A laser deposition head hangs from a load cell, and this part joins the two. The head's round stem is upright, 50 mm across and 66 mm long, and stands on a wider shoulder. The load cell's vertical face is 52 mm behind the stem's axis. It has two M6 threads, 33 mm to either side of the middle and 28 mm above the stem's shoulder, in a pad up to 50 mm high. The head must be set in height and turned before it is fixed, and must then hold its place while beads are laid. The worst load is a knock of 500 N at the wire's tip, 212 mm below the M6 threads. Screws have to be reached from the front or the side. Stray laser light and warmth are present. Quantity: 1,200 a year.

A split block grips a plain stem all round without marking it and lets it turn and slide until it is tightened. It is milled from 6061-T6, which is light on the load cell, and anodised black.

The block is 56 mm high, so the 50 mm bore guides the stem over more than its own diameter. A 2 mm slit opens the front, and two M5 screws, 28 mm apart in height, pull its lips together. The sides taper toward the lips, which makes the front yield before the back does.

The back is 84 mm wide to take the two M6 screws beside the stem. Their heads sit in deep counterbores open to the front, on 19 mm of metal. A 500 N knock at the tip levers over the edge of the pad: 500 × 237 / 25 = 4.7 kN, or 2.4 kN a screw, well below an M6's clamp.

The part in OpenSCAD (millimetres):

```openscad
// Body clamp.

$fn = 96;

LEAD = 0.5;  // lead-in chamfer
M5_CLEARANCE = 5.5;
M6_CLEARANCE = 6.6;
NOZZLE_X = 190;
CELL_END = 138;
BODY_D = 50;
eps = 0.01;

HOLDER_SPOTS = [-33, 33];  // y of the load cell screws
HOLDER_HEIGHT = 56;
HOLDER_BACK = CELL_END - NOZZLE_X;
// x, y and radius of each corner
HOLDER = [
    [HOLDER_BACK, -42, 2], [14, -42, 6], [36, -14, 6.5], [51, -14, 2],
    [51, 14, 2], [36, 14, 6.5], [14, 42, 6], [HOLDER_BACK, 42, 2]
];
PINCH_X = 44;
PINCH_SPOTS = [for (z = [-14, 14]) HOLDER_HEIGHT / 2 + z];

function xy(c) = [c[0], c[1]];
function unit(v) = v / norm(v);

// The tangent arc of radius r at corner p, between its neighbours a and b.
function corner_arc(a, p, b, r) =
    let (
        u = unit(a - p),
        v = unit(b - p),
        half = acos(u * v) / 2,
        centre = p + unit(u + v) * r / sin(half),
        start = p + u * r / tan(half) - centre,
        from = atan2(start[1], start[0]),
        turn = sign(u[1] * v[0] - u[0] * v[1]) * (180 - 2 * half),
        steps = ceil($fn * abs(turn) / 360)
    )
    [for (i = [0 : steps]) centre + r * [cos(from + turn * i / steps), sin(from + turn * i / steps)]];

// Straight lines, with a tangent arc at each corner.
module outline(corners) {
    n = len(corners);
    polygon([
        for (k = [0 : n - 1])
            each corner_arc(xy(corners[(k + n - 1) % n]), xy(corners[k]),
                            xy(corners[(k + 1) % n]), corners[k][2])
    ]);
}

difference() {
    linear_extrude(HOLDER_HEIGHT) outline(HOLDER);

    // seat of the head body
    translate([0, 0, -0.5])
        cylinder(d = BODY_D, h = HOLDER_HEIGHT + 1);
    translate([0, 0, HOLDER_HEIGHT - LEAD])
        cylinder(r1 = BODY_D / 2, r2 = BODY_D / 2 + LEAD + eps, h = LEAD + eps);

    for (y = HOLDER_SPOTS) {
        // screw seats
        translate([HOLDER_BACK + 19, y, HOLDER_HEIGHT / 2])
            rotate([0, 90, 0]) cylinder(d = 11, h = 70);
        // load cell screws
        translate([HOLDER_BACK - eps, y, HOLDER_HEIGHT / 2])
            rotate([0, 90, 0]) cylinder(d = M6_CLEARANCE, h = 20 + eps);
    }

    for (z = PINCH_SPOTS) {
        // pinch screws
        translate([PINCH_X, 0, z])
            rotate([-90, 0, 0]) cylinder(d = 5, h = 14 + eps);
        // pinch screw clearance
        translate([PINCH_X, -14 - eps, z])
            rotate([-90, 0, 0]) cylinder(d = M5_CLEARANCE, h = 14 + eps);
    }

    // clamp slit
    translate([BODY_D / 2 - 2, -1, -1])
        cube([52 - (BODY_D / 2 - 2), 2, HOLDER_HEIGHT + 2]);
}
```
